A micro linear servo needs a lid over its guide that also keeps the slider from tilting. Yearly need: 200,000. Datum: middle of the guide on the board's top face; x along the stroke, z up; mm.

- Slider: four pads, 3.3 across, tops at z 4.06; they need 0.04 above them and push up with 4 N at stall. A horn 0.9 thick and up to 2.7 long rises between them and travels 3.95 each way.
- Frame: end walls with seats at z 4.1, 3.3 wide, from x 6.55 to 7.35 at both ends; corner posts begin at x 6.35. Rails' outer faces at y ±2.0.
- Motor cradle: a 5.4 cylinder along x, axis at y 4.3, z 2.5, ending at x 0.35. The motor's can, 4.0 in diameter on the same axis, runs on to x 4.85.
- Board: 0.8 thick, plated slots 1.6 × 0.6 at (-3.55, -2.15), (3.55, -2.15) and (3.55, 2.15).

The pads need a thin, stiff, smooth ceiling, and the plated slots invite solder. Steel sheet of 0.2 mm does both. At this volume it comes from a progressive die and is then nickel plated, so that it takes solder.

A 3.1 mm tongue at each end lies on the end wall, which sets the ceiling at z 4.1 without any adjustment. The slot is 1.3 mm wide, 0.2 clear on each side of the horn, and still leaves the pads at least 0.9 mm of steel to run on at each side.

Folded skirts stiffen the top and stand 0.05 mm off the rails. The outer one runs 12.5 mm, between the posts. On the motor's side the skirt is only 5.7 mm long and starts 0.2 mm behind the cradle; beside the cradle the edge stays flat. The short skirt passes the motor's can with 0.05 mm to spare.

Three straight tabs, 1.0 mm wide, reach 0.4 mm below the board for soldering. Their tips are chamfered to find the slots.

The part in build123d (millimetres):

```python
"""Cover. Its tongues lie on the end walls, and its three straight tabs are soldered in the board."""

from build123d import *

BOARD_T = 0.8
GUIDE_X, GUIDE_Y = -0.75, -2.4
GUIDE_L, GUIDE_W, GUIDE_H = 14.7, 4.5, 4.3
POST_L = 1.0
COVER_T, COVER_R, COVER_GAP = 0.2, 0.4, 0.1
COVER_L, TONGUE_W = 14.5, 3.1
SKIRT_L, SHORT_SKIRT_L, SKIRT_Z = GUIDE_L - 2 * (POST_L + COVER_GAP), 5.7, 0.15
LEDGE_Y, RELIEF_W = 1.95, 0.3  # the flat edge beside the cradle
SLOT_L, SLOT_W = 13.4, 1.3
NOTCH_L, NOTCH_H = 6.1, 1.25
CORNER_R = 0.1
TAB_W = 1.0  # a tab at each end of the notch goes down through the board
TAB_X = (NOTCH_L + TAB_W) / 2
TAB_TIP_Z, TAB_CUT = -BOARD_T - 0.4, 0.25  # the tabs, and a third on the motor's side, are soldered underneath
TABS = [(GUIDE_X + end * TAB_X, GUIDE_Y + side * (GUIDE_W - COVER_T) / 2) for end, side in ((-1, -1), (1, -1), (1, 1))]
DOWN = (Align.CENTER, Align.CENTER, Align.MAX)


def across(x):
    """The plane square to the stroke at x; its own x and y are the cover's y and z."""
    return Plane.YZ.offset(x)


skirt_from = SKIRT_L / 2 - SHORT_SKIRT_L
with BuildPart() as cover:
    with BuildSketch(across(-SKIRT_L / 2)) as section:
        with Locations((0, GUIDE_H)):
            Rectangle(GUIDE_W, GUIDE_H - SKIRT_Z, align=(Align.CENTER, Align.MAX))
        fillet(section.vertices().group_by(Axis.Y)[-1], COVER_R + COVER_T)
        with BuildSketch(mode=Mode.SUBTRACT) as hollow:
            with Locations((0, GUIDE_H - COVER_T)):
                Rectangle(GUIDE_W - 2 * COVER_T, GUIDE_H, align=(Align.CENTER, Align.MAX))
            fillet(hollow.vertices().group_by(Axis.Y)[-1], COVER_R)
    extrude(amount=SKIRT_L)
    with Locations((skirt_from, TONGUE_W / 2)):  # the skirt on the motor's side stops short of the cradle
        Box(SKIRT_L, GUIDE_W, 3 * GUIDE_H, align=(Align.MAX, Align.MIN, Align.CENTER), mode=Mode.SUBTRACT)
    with BuildSketch(Plane.XY.offset(GUIDE_H)):
        RectangleRounded(COVER_L, TONGUE_W, CORNER_R)
        with Locations((-SKIRT_L / 2, 0)):
            RectangleRounded(SKIRT_L - SHORT_SKIRT_L - RELIEF_W, LEDGE_Y, CORNER_R, align=Align.MIN)
    extrude(amount=-COVER_T)
    with BuildSketch(Plane.XY.offset(GUIDE_H)):
        RectangleRounded(SLOT_L, SLOT_W, CORNER_R)
    extrude(amount=-COVER_T, mode=Mode.SUBTRACT)
    with BuildSketch(Plane.XZ):
        RectangleRounded(NOTCH_L, 2 * NOTCH_H, CORNER_R)
    extrude(amount=GUIDE_W, mode=Mode.SUBTRACT)
    with Locations([(x - GUIDE_X, y - GUIDE_Y, SKIRT_Z) for x, y in TABS]):
        Box(TAB_W, COVER_T, SKIRT_Z - TAB_TIP_Z, align=DOWN)
    chamfer(cover.edges().group_by(Axis.Z)[0].filter_by(Axis.Y), TAB_CUT)

result = cover.part
```
